A green status light shines through a notch in the lower edge of a vehicle's 3 mm plastic cover, and this lens closes the notch flush and spreads the light of a row of LEDs. From the vehicle's centre the cover's end is an arc of radius 625 mm, its sides lie 425 mm from the middle, an 80 mm radius joins them, and the wall leans in by 2.5 degrees. Seen from outside along a line through that centre, 48 degrees from the lengthwise axis, the notch runs from 50 to 162 mm left of the line, towards the end of the vehicle; it is 21.5 mm high at the side, 26.5 at the end, with 3.2 mm corners. The LED board lies 11.5 mm above the cover's edge, a bracket stands 9.5 mm behind the cover's outer face, and a skirt follows 0.5 mm below the cover. 600 a year.

The face has to follow an arc, a corner and a leaning wall at once, which a flat cut piece can't do. So the lens is moulded, in diffusing polycarbonate that also stands knocks at foot height.

It is a shallow tray. The front fills the notch with a gap of 0.2 to 0.4 mm at the top and sides, and is 2.5 mm thick. A flange 6 mm wide and about 2.5 mm thick lies behind the cover, where it is bonded. The back ends 5.5 mm behind the outer face, 4 mm short of the bracket.

The mould opens along the 48 degree line, so every outer side has 0.7 degrees of draft along it. The hollow is open below, where the skirt leaves no room for a flange. There the mould's core shuts against the cavity, and the hollow's sides have 4 degrees so that the two meet without rubbing.

The model, in build123d:

```python
"""Left corner lens. The origin lies on the 48 degree line, 625 from the vehicle's centre, level with the cover's lower edge; x points away from the vehicle's end, y up and z outward."""

import math
from build123d import *

def sin(angle):
    return math.sin(math.radians(angle))


def cos(angle):
    return math.cos(math.radians(angle))


def tan(angle):
    return math.tan(math.radians(angle))


END_R, HALF_WIDTH, CORNER_R = 625, 425, 80  # the body's plan at the shell's lower edge
SHELL_Z = 70.5
DRAFT, WALL = 2.5, 3
LIGHT_ENDS = ((524, 340, 97), (446, 420, 92))  # upper corners of the notch over a corner light
LIGHT_FACING = 48
TRIM_R = 3.2  # inside corners of routed openings
GAP = 0.5  # round what looks through a shell


def radial_face(angle, radius, z):
    """Upright plane that faces outward at a bearing from -X toward -Y."""
    return Plane((-radius * cos(angle), -radius * sin(angle), z), (sin(angle), -cos(angle), 0), (-cos(angle), -sin(angle), 0))


def plan(inset=0, end_r=END_R, half_width=HALF_WIDTH, corner_r=CORNER_R):
    """Straight sides between two arcs about the centre."""
    with BuildSketch(mode=Mode.PRIVATE) as outline:
        Circle(end_r - inset)
        Rectangle(3 * end_r, 2 * (half_width - inset), mode=Mode.INTERSECT)
        fillet(outline.vertices().filter_by(lambda v: abs(v.Y) > 1), corner_r - inset)
    return outline.sketch


def light_notch(side):
    """Plane and outline of the notch over a corner light."""
    face = radial_face(side * LIGHT_FACING, END_R, SHELL_Z)
    near, far = (face.to_local_coords(Vector(-x, -side * y, z)) for x, y, z in LIGHT_ENDS)
    with BuildSketch(mode=Mode.PRIVATE) as notch:
        corners = [(near.X, -TRIM_R - 1), (far.X, -TRIM_R - 1), (far.X, far.Y), (near.X, near.Y)]
        Polygon(*corners[::side], align=None)
        fillet(notch.vertices(), TRIM_R)
    return face, notch.sketch


LENS_WALL, LENS_FLANGE, LENS_DEPTH, LENS_DRAFT = 2.5, 6, 31, 0.7  # bonding flange behind the shell, and the mould's draft
LENS_HOLLOW_DRAFT, LENS_HOLLOW_INSET, LENS_HOLLOW_R = 4, 1.9, 3  # the hollow is open below, where the core shuts on the cavity at this angle; its outline at full depth


def light_wall(side, inset, skirt=0):
    """All that lies further than inset behind the shell's face, seen from a corner light."""
    with BuildPart(mode=Mode.PRIVATE) as part:
        with BuildSketch(Plane.XY.offset(SHELL_Z - skirt)):
            add(plan(inset - skirt * tan(DRAFT)))
        extrude(amount=50 + 2 * skirt, taper=DRAFT)
    return light_notch(side)[0].to_local_coords(part.part)


def lens_prism(outline, draft=LENS_DRAFT):
    """An outline of a corner lens, drawn out along the mould's pull with its draft."""
    with BuildPart(mode=Mode.PRIVATE) as prism:
        with BuildSketch(Plane.XY.offset(-LENS_DEPTH)):
            add(outline)
        extrude(amount=LENS_DEPTH, taper=draft)
    return prism.part


def lens_hollow(side):
    """Outline of the hollow in a corner lens's back."""
    with BuildSketch(mode=Mode.PRIVATE) as outline:
        add(light_notch(side)[1])
        offset(amount=-LENS_HOLLOW_INSET - LENS_HOLLOW_R)
        offset(amount=LENS_HOLLOW_R)
    return outline.sketch


side = 1

notch, back = light_notch(side)[1], WALL + LENS_WALL
with BuildPart() as part:
    with BuildPart():
        add(lens_prism(offset(notch, LENS_FLANGE, mode=Mode.PRIVATE)))
        add(light_wall(side, WALL + 0.02), mode=Mode.INTERSECT)
    with BuildPart():
        add(lens_prism(offset(notch, -GAP / 4, mode=Mode.PRIVATE)))
        add(light_wall(side, 0), mode=Mode.INTERSECT)
    with BuildPart(mode=Mode.SUBTRACT):
        add(lens_prism(lens_hollow(side), LENS_HOLLOW_DRAFT))
        add(light_wall(side, LENS_WALL), mode=Mode.INTERSECT)
    add(light_wall(side, back), mode=Mode.SUBTRACT)
    split(bisect_by=Plane((0, 0, -LENS_DEPTH), z_dir=(0, cos(LENS_DRAFT), -sin(LENS_DRAFT))))

result = part.part
```
